One nut does two jobs on a gas trap's 1/4 in tube port. It clamps a shipping plug first, and later swages two ferrules onto the customer's tube.

Measured from the port's mouth:
- Port thread: 7/16-20 UNF, from the mouth to 8.15 mm below. A spanner hexagon starts 10.3 mm below; the nut must never reach it.
- Plug: collar 9.2 mm in diameter, its back 2.4 mm above the mouth, with a 5.4 mm stem beyond.
- Ferrules: 9.2 mm in diameter, their back 4.5 mm above the mouth when finger tight. The nut then advances 1 1/4 turns. At least four full turns must be engaged at the start; the port's thread has a 0.93 mm lead chamfer.
- Tube: up to 6.48 mm.
- Spanner: 9/16 in. Estimated torque 10 N m.
- Up to 100 °C, 17 bar behind the ferrules.
- Yearly need: 8,000.

The spanner sets the stock: hexagon bar 14.29 mm across flats, bored, threaded and faced on a lathe. Brass C360 suits that work.

The depth to the inner shoulder decides how the nut sits. At 10.7 mm, the mouth stops 8.3 mm below the port's mouth with the plug in, 2.0 mm clear of the hexagon. With ferrules finger tight it reaches 6.2 mm down. Less the port's lead chamfer and 0.1 mm at the nut's own mouth, that is 5.2 mm of thread, or just over four turns.

An 11.3 mm relief, 2.15 mm long, lets the threading tool run out before the shoulder. The wall there is still 1.25 mm at its thinnest. The end wall that pushes the plug or ferrules is 2.0 mm thick, with a 6.5 mm bore that passes both stem and tube.

Overall length is 12.7 mm. The hexagon covers 10.5 mm of it, and a 13.8 mm round boss the rest.

CAD program (CadQuery, mm):

```python
"""Nut. z = 0 is the threaded mouth."""

from math import cos, radians, tan
import cadquery as cq

THREAD_D = 11.11
RELIEF_L = 2.15
NUT_AF, NUT_L, NUT_HEX_L = 14.29, 12.7, 10.5
NUT_BOSS_D, NUT_BOSS_CHAMFER = 13.8, 1
NUT_DEPTH, NUT_BORE, NUT_RELIEF_D = 10.7, 6.5, 11.3
EDGE, HEX_CHAMFER = 0.2, 30  # edge break; angle at a hexagon's corners


def hexagon(across_flats, length, face_d):
    """Spanner hexagon on z = 0, its corners chamfered down to face_d at both ends."""
    reach = length / 2 / tan(radians(HEX_CHAMFER))
    envelope = (
        cq.Workplane("XZ")
        .polyline([(0, 0), (face_d / 2, 0), (face_d / 2 + reach, length / 2), (face_d / 2, length), (0, length)])
        .close()
        .revolve(360, (0, 0, 0), (0, 1, 0))
    )
    return cq.Workplane("XY").polygon(6, across_flats / cos(radians(30))).extrude(length).intersect(envelope)


boss = cq.Workplane("XY").circle(NUT_BOSS_D / 2).extrude(NUT_L).faces(">Z").edges().chamfer(NUT_BOSS_CHAMFER)

nut = (
    hexagon(NUT_AF, NUT_HEX_L, NUT_BOSS_D)
    .union(boss)
    .copyWorkplane(cq.Workplane("XY", origin=(0, 0, NUT_L)))
    .cskHole(NUT_BORE, NUT_BORE + 2 * EDGE, 90, depth=NUT_L)
    .copyWorkplane(cq.Workplane("YX"))
    .cskHole(THREAD_D, NUT_RELIEF_D, 90, depth=NUT_DEPTH)
    .copyWorkplane(cq.Workplane("XY", origin=(0, 0, NUT_DEPTH)))
    .circle(NUT_RELIEF_D / 2)
    .cutBlind(-RELIEF_L)
)

result = nut
```
